A motor armature needs an iron core 50 mm long, built from sheets. This is the sheet; the core is handled as one block before it goes on the shaft.

- Shaft seat: 10 mm, knurled; the core is pressed on.
- Magnets round it: 43.5 mm inside, two poles of 110°, 0.68 mWb a pole.
- Winding: 12 coils to suit a 12-bar commutator. Each slot takes 20 wires of 1.0 mm and a 0.25 mm insulating coat, and the wires go in from outside.
- No more than 1.5 T in the iron.
- Up to 4,000 rpm, so the flux turns over at up to 67 Hz.
- All slots must line up through the core.

6,000 cores are needed a year.

At 67 Hz, 0.5 mm electrical steel keeps eddy losses low, and 100 sheets make up 50 mm. For 6,000 cores that is 600,000 sheets a year, so a progressive die is the natural way.

The sheet is 42 mm across, for an air gap of 0.75 mm. Its 12 teeth have parallel sides 3 mm apart, so the flux density stays even along them. About 3.7 teeth lie under a pole: 0.68 mWb over 3.7·3·50 mm² is 1.2 T. The slots end at radius 10, and the 5 mm of iron left inside carries half the flux on each side, at 1.4 T.

Each slot has 42 mm² for 15.7 mm² of copper, which leaves room for the coat and for winding. Its mouth is 2 mm wide, so a 1 mm wire passes easily.

Four half-sheared pegs, 2 mm across and 0.25 mm high, lock each sheet to the next in the die. The first sheet of each core must have four 2 mm holes pierced through in their place, or it would lock to the core before it; the program draws the other 99. The core then leaves the die as one block with its slots in line. The bore is 9.96 mm, for the press fit.

CAD program (CadQuery, mm):

```python
"""Lamination."""

import math
import cadquery as cq

ARMATURE_D = 42
SHEET_T = 0.5
CORE_SEAT = 10
STACK_BORE = CORE_SEAT - 0.04
SLOTS, TOOTH_W, SLOT_ROOT, SLOT_TOP, SLOT_MOUTH = 12, 3, 10, 19, 2
PEGS, PEG_R, PEG_D, PEG_H = 4, 7.5, 2, 0.25  # half-sheared pegs lock the sheets into one stack, with their slots in line


def slot_outline():
    """Corners of the winding slot that lies along x, between teeth with parallel sides."""
    a = math.pi / SLOTS
    half = lambda r: r * math.tan(a) - TOOTH_W / 2 / math.cos(a)
    return [(r, way * half(r)) for r, way in ((SLOT_ROOT, -1), (SLOT_TOP, -1), (SLOT_TOP, 1), (SLOT_ROOT, 1))]


def slot_punch():
    """The slot with its mouth, which runs out past the rim."""
    root_low, top_low, top_high, root_high = slot_outline()
    neck, out, lip = SLOT_TOP + 0.8, ARMATURE_D / 2 + 0.5, SLOT_MOUTH / 2
    return [root_low, top_low, (neck, -lip), (out, -lip), (out, lip), (neck, lip), top_high, root_high]


lamination = cq.Workplane("XY").circle(ARMATURE_D / 2).circle(STACK_BORE / 2).extrude(SHEET_T)

punch = cq.Workplane("XY").polyline(slot_punch()).close().extrude(SHEET_T)
for i in range(SLOTS):
    lamination = lamination.cut(punch.rotate((0, 0, 0), (0, 0, 1), i * 360 / SLOTS))

pegs = cq.Workplane("XY").polarArray(PEG_R, 0, 360, PEGS).circle(PEG_D / 2).extrude(PEG_H)
lamination = lamination.cut(pegs).union(pegs.translate((0, 0, SHEET_T)))

result = lamination
```
